- Purpose: carry the elbow motor of a robot arm and set its reducer at the right distance from the casting.
- Datum: the casting's seat, which is also the motor's front face.
- Casting: seat 93 mm across and 2 mm deep; eight M5 threads on an 82 mm circle, every 45° from 22.5°; a 5 mm dowel at 180° that runs on through the reducer.
- Motor: 50 mm pilot 3 mm high, four M4 screws on a 70 mm circle at 45°.
- Reducer: input face at 14 mm, 56 mm spigot 3 mm long, an O-ring of 64 mm bore in its face, and two M4 threads at 90° and 270° on the 82 mm circle for holding the drive together while it is handled.
- A 25 mm sleeve turns at 5,000 rpm from 5 mm on, in grease that must not reach the motor. Lip seal: 25 × 35 × 5.
- The long M5 screws clamp everything. They pass 107 N m at peak and about 250 N m in a crash.
- 1,500 a year.

Everything here is round and coaxial, so I turn a 14 mm disc from C45 and drill it.

Its rim, 92.96 mm, drops into the casting's 93 mm seat. Inside, the bores step from the motor's 50 mm pilot through a 30 mm lip to a 35 mm seal seat, then to 56 mm for the reducer's spigot. Motor and reducer are thus centred by one piece.

Eight 5.5 mm holes pass the clamping screws. At about 10.5 kN each and a friction of 0.15, they hold 8 × 10.5 × 0.15 × 41 mm = 517 N m, twice the crash. The dowel therefore only clocks the parts and has a 5.2 mm hole.

Two more screws keep the disc on the reducer during handling. Their heads are sunk 4.5 mm, because they would otherwise stand on the casting's seat. The motor's M4 threads are blind, and the face stays plain where the O-ring bears.

The part in FreeCAD (millimetres):

```python
"""Elbow adapter."""

import math
import FreeCAD as App
import Part
from FreeCAD import Vector


def polar(r, angle):
    return r * math.cos(math.radians(angle)), r * math.sin(math.radians(angle))


def ring(pcd, count, start=0):
    return [polar(pcd / 2, start + 360 * k / count) for k in range(count)]


PITCH = {3: 0.5, 4: 0.7, 5: 0.8, 6: 1, 8: 1.25, 10: 1.5, 12: 1, 18: 1}  # M12 and M18 are fine threads
CLEAR = {3: 3.4, 4: 4.5, 5: 5.5, 6: 6.6, 8: 9, 10: 11}
DRILL_TIP = 0.18  # height of a 140 degree point, in diameters
LEAD_IN = 0.5  # chamfer on bores, spigots and shaft ends
FIT = 0.04  # play of a pilot, taken off the spigot

MOTOR_PCD, MOTOR_PILOT, MOTOR_SCREW = 70, 50, 4
GEAR_SPLINE_D, GEAR_SPIGOT, GEAR_PCD, GEAR_SCREW = 93, 56, 82, 5
SPIGOT_H = 3
SHAFT_SEAL = (25, 35, 5)  # lip seal between a main reducer's grease and its motor
ADAPTER_H = 14
SEAL_Z = 5.5
BOLT_RING = ring(GEAR_PCD, 8, 22.5)
MOTOR_RING = ring(MOTOR_PCD, 4, 45)
KEEPERS, KEEPER_SEAT = ring(GEAR_PCD, 2, 90), 4.5
DRIVE_DOWEL_D, DRIVE_DOWEL_ANGLE = 5, 180
DOWEL_PLAY = 0.2


def revolved(profile):
    """The solid of revolution of (radius, height) corners about Z."""
    points = [Vector(r, 0, z) for r, z in profile]
    face = Part.Face(Part.makePolygon(points + points[:1]))
    return Part.makeSolid(face.revolve(Vector(0, 0, 0), Vector(0, 0, 1), 360))


def bored(at, d, z0, z1):
    """A cylinder from z0 to z1 at each place."""
    return [Part.makeCylinder(d / 2, z1 - z0, Vector(x, y, z0)) for x, y in at]


def tapped(at, d, depth):
    """The room that drill and tap leave in each hole, upward from the motor face."""
    core, deep = d - PITCH[d], depth + 3 * PITCH[d]
    tool = revolved([(0, 0), (d / 2, 0), (d / 2, depth), (core / 2, depth),
                     (core / 2, deep), (0, deep + DRILL_TIP * core)])
    return [tool.translated(Vector(x, y, 0)) for x, y in at]


outer_r = (GEAR_SPLINE_D - FIT) / 2
pilot_r, pilot_z = MOTOR_PILOT / 2, SPIGOT_H + 0.3
shaft_r = 30 / 2
seal_r, seal_top = SHAFT_SEAL[1] / 2, ADAPTER_H - SPIGOT_H - 0.2
spigot_r = GEAR_SPIGOT / 2

outside = [
    (outer_r - LEAD_IN, 0),
    (outer_r, LEAD_IN),
    (outer_r, ADAPTER_H - LEAD_IN),
    (outer_r - LEAD_IN, ADAPTER_H),
]
inside = [
    (pilot_r + LEAD_IN, 0),
    (pilot_r, LEAD_IN),
    (pilot_r, pilot_z),
    (shaft_r + LEAD_IN, pilot_z),
    (shaft_r, pilot_z + LEAD_IN),
    (shaft_r, SEAL_Z - LEAD_IN),
    (shaft_r + LEAD_IN, SEAL_Z),
    (seal_r, SEAL_Z),
    (seal_r, seal_top - LEAD_IN),
    (seal_r + LEAD_IN, seal_top),
    (spigot_r, seal_top),
    (spigot_r, ADAPTER_H - LEAD_IN),
    (spigot_r + LEAD_IN, ADAPTER_H),
]
piece = revolved(outside + inside[::-1])

bolts = bored(BOLT_RING, CLEAR[GEAR_SCREW], 0, ADAPTER_H + 1)
motor = tapped(MOTOR_RING, MOTOR_SCREW, 6.6)
dowel = bored([polar(GEAR_PCD / 2, DRIVE_DOWEL_ANGLE)], DRIVE_DOWEL_D + DOWEL_PLAY, 0, ADAPTER_H + 1)
keeper_seats = bored(KEEPERS, 8, 0, KEEPER_SEAT)
keepers = bored(KEEPERS, CLEAR[4], KEEPER_SEAT, ADAPTER_H + 1)

result = piece.cut(bolts + motor + dowel + keeper_seats + keepers)
Part.show(result)
```
